An unlocked side panel of 10 kg, 755 mm high, must lean out 5 degrees and stop there rather than fall on the technician. It rocks about a line near its lower edge, which is the datum here. The upright panel's inner face is 2 mm outward of it. A fixed rail, 2 mm thick with its inner face 16 mm inward, has a window 10 mm wide, from 715 to 761 mm up. The stopping part is fixed to the panel's inner face and can reach through this window. Two pins reach 10 mm down into slots below the panel, so it is lifted more than 10 mm to remove it, and that must also free the catch. Pushing the panel back in should need no second hand. A hand may pull with 100 N. 150 a year.

Leaning at 5 degrees, the panel pulls with only about 5 N at the catch, and the 100 N hand bends the arm with little more than 1 N·m. Pushing the panel back in decides the section: its weight of 98 N then rides on the nose, up to 110 mm from the panel's inner face. That is about 11 N·m, or 150 MPa in an arm of 12 x 3 mm, and DC01 usually yields at around 200 MPa. A flat hook, laser cut from 3 mm DC01 steel, is therefore enough, with little to spare, and passes the 10 mm window with 3.5 mm on each side. Its edges are tumbled, and it is coated with the panel.

The arm is 12 mm high and runs 2 mm above the window's lower edge. Its barb faces the panel 80 mm from the inner face, which is where the rail stops it at 5 degrees, and hangs 12 mm below the arm. Tilting raises the barb, and about 6 mm of it still overlaps the edge. Lifting the pins clear by 10 mm therefore frees the catch too.

Beyond the barb a nose runs on for 50 mm, its underside rising 3 mm. When the panel is pushed in, this slope rides up on the window's edge and lifts the panel over it. The nose's corners have a 4 mm radius.

CAD program (CadQuery, mm):

```python
"""Panel catch. Its barb meets the lock rail and keeps the unlocked panel from falling; lifting the panel with its pins off the sill frees it.

X points outward and Y up. The line about which the panel rocks, the brief's datum, lies at X = 377, Y = -717."""

from math import cos, radians, sin
import cadquery as cq

T, R = 2, 2  # thickness and inner bend radius
BEND = R + T
WIDTH = 381
DEPTH = 820
FLOOR_GAP = 15
RIM = 20
STAND_OFF = 18  # from the face of door or panel to the flange that it shuts on
TILT = 5
CATCH_Z = 754
CATCH_T, CATCH_H, CATCH_BARB, CATCH_RAMP = 3, 12, (50, 12), 3

PANEL_HEEL = cq.Vector(WIDTH - BEND, DEPTH / 2, FLOOR_GAP + RIM + BEND)

heel, tilt = PANEL_HEEL, radians(TILT)
barb = heel.x - (STAND_OFF + T - BEND) * cos(tilt) - (CATCH_Z - heel.z) * sin(tilt)
root, nose = WIDTH - T, barb - CATCH_BARB[0]
outline = [
    (root, 0),
    (root, CATCH_H),
    (barb, CATCH_H),
    (nose, 0),
    (nose, CATCH_RAMP - CATCH_BARB[1]),
    (barb, -CATCH_BARB[1]),
    (barb, 0),
]

result = (
    cq.Workplane("XY")
    .polyline(outline)
    .close()
    .extrude(CATCH_T / 2, both=True)
    .edges("|Z")
    .edges("<X")
    .fillet(4)
)
```
